This is the mounting end of a servo motor, and it carries the front shaft bearing. Measure from the mounting face, rearward positive. The machine takes a 114.22 to 114.30 mm pilot, 2.5 mm high, on a 127 mm square pad; four 3/8-16 bolts screw in here on a 149.2 mm circle at 45°. A 52 × 15 mm bearing starts at 7 mm and may have no end play; a 40 × 7 mm shaft seal starts at −3.2 mm. The motor's housing, bore 101 mm, meets it at 12.7 mm and is located by a 3 mm dowel at (33, 50.5). Four M5 screws at (−33, 50.5) and its quarter turns clamp the joint; their heads, 8.5 × 5 mm, must stay below the mounting face. The potted winding begins at 30 mm. The bearing load is 538 N, the torque 33 N m, and water jets must stay out. We need 1,500 a year.

The flange, bearing hub and spigot make one deep shape with a hollow between, so I cast it in A356 in a permanent die and then machine the fits, faces and outline. The hollow has 3° draft and 3 mm fillets.

The hub is 65 mm across and ends at 28.7 mm, 1.3 mm short of the winding. Its bearing seat is 51.98 mm, slightly tight. Behind the bearing, a groove with a 15° flank takes a bevelled circlip, which wedges the outer ring against its shoulder and removes the end play. At that groove the hub wall is still 5.3 mm.

A 100.92 mm spigot, 4 mm long, centres the housing. The O-ring groove around it is 1.15 mm deep for 1.5 mm cord, a squeeze of 23%. Counterbores sink the screw heads 0.5 mm below the mounting face. They cut into the pilot's rim, and 7.2 mm of flange remains under each head.

The model, in build123d:

```python
"""Front end bell."""

import math
from build123d import *

EDGE = 0.5
SPIGOT_PLAY = 0.08
FLANGE, FLANGE_T, FLANGE_R = 127, 12.7, 9.5
PILOT_D, PILOT_H = 114.26, 2.5  # NEMA 56, 114.22 to 114.30
MOUNT_CIRCLE = 149.2
MOUNT_D = 9.525
TIE_X = -33
TIE_Y = 50.5
TIE_HOLE = 5.5
TIE_HEAD_HOLE = 9.5
TIE_HEAD_AT = 5.5
DOWEL = (-TIE_X, TIE_Y)
DOWEL_D = 3
DOWEL_SEAT = 5.5
TIES = [(TIE_X, TIE_Y), (-TIE_Y, TIE_X), (-TIE_X, -TIE_Y), (TIE_Y, -TIE_X)]
SEAL_OD = 40
SEAL_W = 7
SEAL_AT = -3.2
SEAL_STOP_D, FRONT_RELIEF_D, FRONT_RELIEF = 36, 45, 1
FRONT_BEARING, FRONT_BEARING_AT, FRONT_SEAT_FIT = (25, 52, 15), 7, 0.02  # 6205, shielded, C3, in a seat of N7
BORE_CLIP_T = 2
BORE_CLIP_BEVEL = 15
BEVEL_FROM_D = 51.4
BORE_CLIP_GROOVE = 55
GROOVE_UNDER = 0.3
BORE_CLIP_AT = FRONT_BEARING_AT + FRONT_BEARING[2]
FRONT_HUB_D, FRONT_HUB_END, FRONT_WEB_AT = 65, 28.7, 7
SPIGOT_L, SPIGOT_ID, CAST_DRAFT, CAST_R = 4, 92, 3, 3
ORING_SEAT_D = 105.3
ORING_GROOVE_W = 2.2
ORING_GROOVE_DEEP = 1.15
ORING_D = ORING_SEAT_D + ORING_GROOVE_W
FRONT_BORE = 101


def polar(radius, degrees):
    return radius * math.cos(math.radians(degrees)), radius * math.sin(math.radians(degrees))


def lean(length, degrees):
    return length * math.tan(math.radians(degrees))


def chamfered(corners):
    """(diameter, z) corners of a turned outline; a third number breaks that corner."""
    out = []
    for k, (d, z, *size) in enumerate(corners):
        for other in (corners[k - 1], corners[(k + 1) % len(corners)]) if size else ():
            share = size[0] / math.hypot((other[0] - d) / 2, other[1] - z)
            out.append((d + (other[0] - d) * share, z + (other[1] - z) * share))
        out += [] if size else [(d, z)]
    return out


def half_section(corners, rounds=()):
    """The sketch that is revolved about Z; rounds are (diameter, z, radius) of corners to fillet."""
    with BuildSketch(Plane.XZ) as sketch:
        with BuildLine():
            Polyline([(d / 2, z) for d, z in chamfered(corners)], close=True)
        make_face()
        for d, z, radius in rounds:
            fillet(sketch.vertices().sort_by_distance((d / 2, z, 0))[0], radius)
    return sketch.sketch


PITCHES = {2.5: 0.45, 3: 0.5, 4: 0.7, 5: 0.8}


def drilled_depth(d, tapped):
    return tapped + 2 * PITCHES[d]


def blind_hole(d, deep, tapped=False):
    """What a drill, and then a tap, leave below z = 0."""
    drill, end = (d - PITCHES[d], drilled_depth(d, deep)) if tapped else (d, deep)
    pilot = [(drill, -deep), (drill, -end)] if tapped else []
    with BuildPart() as hole:
        revolve(half_section([(0, 0), (d, 0), (d, -deep), *pilot, (0, -end - lean(drill / 2, 31))]), Axis.Z)
    return hole.part


def oring_groove(z):
    with BuildSketch(Plane.XY.offset(z)) as sketch:
        Circle((ORING_D + ORING_GROOVE_W) / 2)
        Circle((ORING_D - ORING_GROOVE_W) / 2, mode=Mode.SUBTRACT)
    return sketch.sketch


def bell_pocket(hub_d, hub_end, rim_end, floor, stock=0):
    """The cast hollow between a bell's hub and its spigot, with draft and fillets; stock lengthens both as they are cast."""
    hub_root, rim_root = hub_d + 2 * lean(abs(hub_end - floor), CAST_DRAFT), SPIGOT_ID - 2 * lean(abs(rim_end - floor), CAST_DRAFT)
    wider, longer = 2 * lean(stock, CAST_DRAFT), math.copysign(stock, rim_end - floor)
    corners = [(hub_d - wider, hub_end + longer), (hub_root, floor), (rim_root, floor), (SPIGOT_ID + wider, rim_end + longer)]
    return half_section(corners, [(hub_root, floor, CAST_R), (rim_root, floor, CAST_R)])


FRONT_SEAT_D = FRONT_BEARING[1] - FRONT_SEAT_FIT
FRONT_BELL_BORE = [
    (SEAL_OD, -PILOT_H, EDGE), (SEAL_OD, SEAL_AT + SEAL_W), (SEAL_STOP_D, SEAL_AT + SEAL_W),
    (SEAL_STOP_D, FRONT_BEARING_AT - FRONT_RELIEF), (FRONT_RELIEF_D, FRONT_BEARING_AT - FRONT_RELIEF), (FRONT_RELIEF_D, FRONT_BEARING_AT),
    (FRONT_SEAT_D, FRONT_BEARING_AT), (FRONT_SEAT_D, FRONT_HUB_END, EDGE)]
FRONT_SPIGOT_D, FRONT_SPIGOT_END = FRONT_BORE - SPIGOT_PLAY, FLANGE_T + SPIGOT_L
MOUNT_HOLES = [polar(MOUNT_CIRCLE / 2, 45 + 90 * k) for k in range(4)]


def clip_bevel(d):
    """Where the bore circlip's bevel, and its groove's flank, lie at that diameter, from the bearing's face."""
    return BORE_CLIP_T - lean((d - BEVEL_FROM_D) / 2, BORE_CLIP_BEVEL)


CLIP_GROOVE = [(d, BORE_CLIP_AT + z) for d, z in (
    (BEVEL_FROM_D, -GROOVE_UNDER), (BORE_CLIP_GROOVE, -GROOVE_UNDER), (BORE_CLIP_GROOVE, clip_bevel(BORE_CLIP_GROOVE)), (BEVEL_FROM_D, BORE_CLIP_T))]


def flange_outline():
    with BuildSketch() as sketch:
        RectangleRounded(FLANGE, FLANGE, FLANGE_R)
    return sketch.sketch


turned = [*FRONT_BELL_BORE, (FRONT_HUB_D, FRONT_HUB_END), (SPIGOT_ID, FRONT_SPIGOT_END), (FRONT_SPIGOT_D, FRONT_SPIGOT_END, EDGE),
          (FRONT_SPIGOT_D, FLANGE_T), (PILOT_D, FLANGE_T), (PILOT_D, -PILOT_H, EDGE)]
with BuildPart() as bell:
    with BuildSketch():
        add(flange_outline())
        Circle(FRONT_BORE / 2, mode=Mode.SUBTRACT)
    extrude(amount=FLANGE_T)
    chamfer([edge for face in bell.faces().filter_by(Plane.XY) for edge in face.outer_wire().edges()], EDGE)
    revolve(half_section(turned), Axis.Z)
    revolve(bell_pocket(FRONT_HUB_D, FRONT_HUB_END, FRONT_SPIGOT_END, FRONT_WEB_AT), Axis.Z, mode=Mode.SUBTRACT)
    revolve(half_section(CLIP_GROOVE), Axis.Z, mode=Mode.SUBTRACT)
    extrude(oring_groove(FLANGE_T), -ORING_GROOVE_DEEP, mode=Mode.SUBTRACT)
    with Locations(-Plane.XY):
        with Locations(*MOUNT_HOLES):
            CounterSinkHole(MOUNT_D / 2, MOUNT_D / 2 + EDGE, counter_sink_angle=90)
    with Locations((*DOWEL, FLANGE_T)):
        add(blind_hole(DOWEL_D, DOWEL_SEAT), mode=Mode.SUBTRACT)
    with Locations(-Plane.XY.offset(-PILOT_H)):
        with Locations(*[(x, -y) for x, y in TIES]):
            CounterBoreHole(TIE_HOLE / 2, TIE_HEAD_HOLE / 2, PILOT_H + TIE_HEAD_AT)

result = bell.part
```
